Tower, arm and drive of a microplate robot ride on one turning deck. Origin: turning axis at bench level, y towards the tower, in mm.
- Bearing: inner ring 55 bore, top at z 32.5, eight M5 on 65. The fixed outer ring, 120 across, is equally high; the base's rim ends at z 29.5.
- Spine: on z 44; M5 from below at (±34, 145), (0, 145), (0, 107.5); 3 mm dowels at (±20, 147).
- Lift stop: M4 from below at (3, 88).
- Motor: on z 44 at (−62.1, 124.9), pilot 32, M3 at ±16.5. Its 30 mm pinion goes in from above.
- Slip ring: 42 across, turned by a 6.6 mm tab at 124°. Its wires run that way to radius 114, under a roof. The roof is one piece with a dam round the hub, 86 across, and both are sunk 1.5 mm.
- Tipping: 247 N × 0.6 m = 148 Nm.
- Spills run off outward.
- Robot 25 kg at most; the rest takes 18 kg.
- 200 a year.

Weight settles the material. A disc 360 mm across and 10.5 mm thick is 2.9 kg in aluminium and 8.4 kg in steel, and with 18 kg of other parts steel passes 25 kg. The deck is milled from 6061-T6.

Round the hub and under the tower it is 3 mm thicker. There the bearing's screw heads end at z 43.5, which is 1 mm above the sunk floor inside the dam but below the rest of the hub, and still have 6 mm of metal under them. Tipping loads the worst of the eight screws with about 4 × 148 / (8 × 0.065) = 1.1 kN.

A 54.97 mm spigot, 2 mm long, centres the deck in the bearing. It rests only on the inner ring; a 128 mm relief leaves 1 mm over the fixed outer one. The motor's hole is 32.04 mm, which centres the pilot and lets the 30 mm pinion through.

The wire groove is 7 mm wide and 8 mm deep, and cut right through near the bore to take the slip ring's tab. It runs between two bearing screws. The rim is chamfered 4 mm.

The part in FreeCAD (millimetres):

```python
"""Deck."""

import FreeCAD as App
import Part
from FreeCAD import Vector
from math import cos, radians, sin

BASE_D = 360
BASE_TURN = -40
SEAT_Z = 17.5
PILOT = 32
MODULE, GEAR_TEETH, PINION_TEETH = 1.5, 168, 18
DECK_Z, DECK_TOP, PLINTH = 30.5, 41, 44
GUARD_D = 86
GUARD_Z = 42.5
GROOVE_TURN = 124
GROOVE_W = 7
OUTLET = 114
FRONT = 72
STOP_Y = 88
MESH = BASE_TURN + 73 * 360 / GEAR_TEETH


def polar(r, angle):
    return r * cos(radians(angle)), r * sin(radians(angle))


BASE_DRIVE = polar(MODULE * (GEAR_TEETH + PINION_TEETH) / 2, MESH)
PITCH = {3: 0.5}
CLEAR = {4: 4.5, 5: 5.5}
HEAD = {4: 7, 5: 8.5}
DECK_SCREWS = [polar(65 / 2, GROOVE_TURN + 22.5 + 360 * k / 8) for k in range(8)]
SPINE_SCREWS = [(-34, 145), (0, 145), (34, 145), (0, 107.5)]
STOP_SCREWS = [(3, STOP_Y)]
BASE_SERVO_SCREWS = [(BASE_DRIVE[0] + x, BASE_DRIVE[1] + y) for x in (-16.5, 16.5) for y in (-16.5, 16.5)]
SPINE_DOWELS = [(-20, 147), (20, 147)]


def disc(d, z0, z1, at=(0, 0)):
    return Part.makeCylinder(d / 2, z1 - z0, Vector(at[0], at[1], z0))


def slot(length, width, z0, z1):
    """A slot from the axis along x, with a round outer end."""
    r = width / 2
    x = length - r
    a, b = Vector(0, -r, z0), Vector(x, -r, z0)
    c, d = Vector(x, r, z0), Vector(0, r, z0)
    wire = Part.Wire([
        Part.makeLine(a, b),
        Part.Arc(b, Vector(length, 0, z0), c).toShape(),
        Part.makeLine(c, d),
        Part.makeLine(d, a),
    ])
    return Part.Face(wire).extrude(Vector(0, 0, z1 - z0))


def clear(part, d, places, z0, z1):
    """Clearance holes, counterbored from z0 to z1."""
    for p in places:
        part = part.cut(disc(CLEAR[d], DECK_Z - 1, PLINTH + 1, p))
        part = part.cut(disc(HEAD[d] + 1, z0, z1, p))
    return part


def blind(part, d, depth, core, more, places, z):
    """A tapped or reamed hole over its deeper drilled core."""
    for x, y in places:
        bottom = z - depth - more
        hole = disc(d, z - depth, z, (x, y)).multiFuse([
            disc(core, bottom, z - depth, (x, y)),
            Part.makeCone(0, core / 2, 0.3 * core, Vector(x, y, bottom - 0.3 * core)),
        ])
        part = part.cut(hole)
    return part


def tap(part, d, length, places, z):
    """Threads that go two pitches past the screw's tip, drilled two more."""
    return blind(part, d, length + 2 * PITCH[d], d - PITCH[d], 2 * PITCH[d], places, z)


def top_edges(part):
    top = max(e.CenterOfMass.z for e in part.Edges)
    return [e for e in part.Edges if e.CenterOfMass.z > top - 0.01]


def upright_edges(part, z0, z1):
    return [e for e in part.Edges if abs(e.CenterOfMass.z - (z0 + z1) / 2) < 0.01]


def guard(grow):
    width = GROOVE_W + 4 + 2 * grow
    body = disc(GUARD_D + 2 * grow, GUARD_Z, PLINTH)
    body = body.fuse(slot(OUTLET + 3.5 + width / 2, width, GUARD_Z, PLINTH)).removeSplitter()
    corners = [e for e in upright_edges(body, GUARD_Z, PLINTH) if 0 < e.CenterOfMass.x < GUARD_D]
    return body.makeFillet(4 - grow, corners)


def groove(shape):
    return shape.rotated(Vector(0, 0, 0), Vector(0, 0, 1), GROOVE_TURN)


deck = disc(BASE_D, DECK_Z, DECK_TOP)
deck = deck.makeChamfer(4, top_edges(deck))

plinth = disc(BASE_D - 10.4, DECK_TOP, PLINTH)
plinth = plinth.common(Part.makeBox(BASE_D, BASE_D, PLINTH - DECK_TOP, Vector(-BASE_D / 2, FRONT - 4, DECK_TOP)))
hub = disc(2 * 79, DECK_TOP, PLINTH)
hub.rotate(Vector(0, 0, 0), Vector(0, 0, 1), 90)  # seam inside the rear part
plinth = plinth.fuse(hub).removeSplitter()
corners = [e for e in upright_edges(plinth, DECK_TOP, PLINTH) if FRONT - 5 < e.CenterOfMass.y < FRONT - 3]
plinth = plinth.makeFillet(7, corners)
plinth = plinth.makeChamfer(2, top_edges(plinth))
deck = deck.fuse(plinth).removeSplitter()

deck = deck.cut(disc(128, DECK_Z, SEAT_Z + 16))  # relief over the outer ring
deck = deck.fuse(disc(77, SEAT_Z + 15, SEAT_Z + 16)).removeSplitter()
deck = deck.fuse(disc(54.97, DECK_Z, SEAT_Z + 15)).removeSplitter()  # spigot in the bearing
deck = deck.cut(disc(46, DECK_Z, PLINTH))
deck = deck.cut(disc(PILOT + 0.04, PLINTH - 20, PLINTH, BASE_DRIVE))
deck = deck.cut(groove(guard(0.1)))
deck = deck.cut(groove(slot(OUTLET + 7, GROOVE_W, PLINTH - 8, PLINTH)))  # wire groove
deck = deck.cut(groove(slot(33, GROOVE_W, DECK_Z, PLINTH)))  # for the slip ring's tab
deck = deck.removeSplitter()
deck = blind(deck, 2.98, 4.5, 2.8, 0.6, SPINE_DOWELS, PLINTH)
deck = clear(deck, 5, DECK_SCREWS, PLINTH - 5.5, PLINTH + 0.5)
deck = clear(deck, 5, SPINE_SCREWS, DECK_Z - 0.5, DECK_Z + 5.5)
deck = clear(deck, 4, STOP_SCREWS, DECK_Z - 0.5, DECK_Z + 5.5)
deck = tap(deck, 3, 12, BASE_SERVO_SCREWS, PLINTH + 5)

result = deck.removeSplitter()
Part.show(result)
```
